- Purpose: bring 96 samples to 80 °C by touching the undersides of their wells.
- The wells stand 12 × 8 at 9 mm pitch, centred on the datum. Their ends are cones of 45° to the axis, 7.6 mm wide.
- The block rises to them through an opening of 120 × 79 mm.
- Behind it lies a flat heater foil, 110 × 74 mm, 120 W. Four M3 screws come through the foil at x = ±36, y = ±18 and reach 8 mm into the block.
- Between heating steps the block turns over and its well side is set down on a flat heat sink.
- It may be pressed up with 470 N.
- It is wiped with 70% ethanol when cold.
- A whole run has to end within 75 minutes.
- 150 a year.

Heat has to reach 96 wells evenly, so the block is 6061-T6, which conducts well, milled from both sides and anodised.

Each well gets a conical hollow, 8 mm wide and 4 mm deep. Its 45° flank matches the well's end, so they touch on a surface and the cone centres the well. At 9 mm pitch, 1 mm of flat land remains between hollows. These lands are also what rests on the heat sink.

The outline is 110 × 74 mm, the same as the foil. It passes the opening with 5 mm and 2.5 mm to spare on each side, and keeps 1.5 mm of metal outside the outer hollows.

The block is 18 mm thick, which leaves 14 mm of solid metal under each hollow to even out the heat. The M3 threads are 9 mm deep and lie midway between four wells, so they stay clear of the hollows.

It weighs 0.38 kg. From 20 to 80 °C it needs 0.38 × 900 × 60 / 120 = 171 s, before losses and the samples' own heat.

The model, in CadQuery:

```python
"""Heater block."""

import cadquery as cq

WELL_PITCH = 9
CARRIER = (110, 74)
DIMPLE = 4
HEATER = 18
PITCH = {3: 0.5, 4: 0.7, 5: 0.8, 6: 1, 8: 1.25}  # metric coarse


def tapped(body, size, depth):
    """Blind threads, drilled three pitches deeper."""
    return (
        body.faces("<Z").workplane()
        .rarray(72, 36, 2, 2)
        .hole(size - PITCH[size], depth + 3 * PITCH[size])
        .faces("<Z").workplane()
        .rarray(72, 36, 2, 2)
        .hole(size, depth)
    )


def carrier_layer(thickness):
    return (
        cq.Workplane("XY")
        .box(*CARRIER, thickness, centered=(True, True, False))
        .edges("|Z")
        .fillet(4)
    )


dimple = cq.Solid.makeCone(0, DIMPLE, DIMPLE)
dimples = (
    cq.Workplane("XY", origin=(0, 0, HEATER - DIMPLE))
    .rarray(WELL_PITCH, WELL_PITCH, 12, 8)
    .eachpoint(lambda loc: dimple.moved(loc), useLocalCoordinates=True)
)

result = tapped(carrier_layer(HEATER), 3, 9).cut(dimples)
```
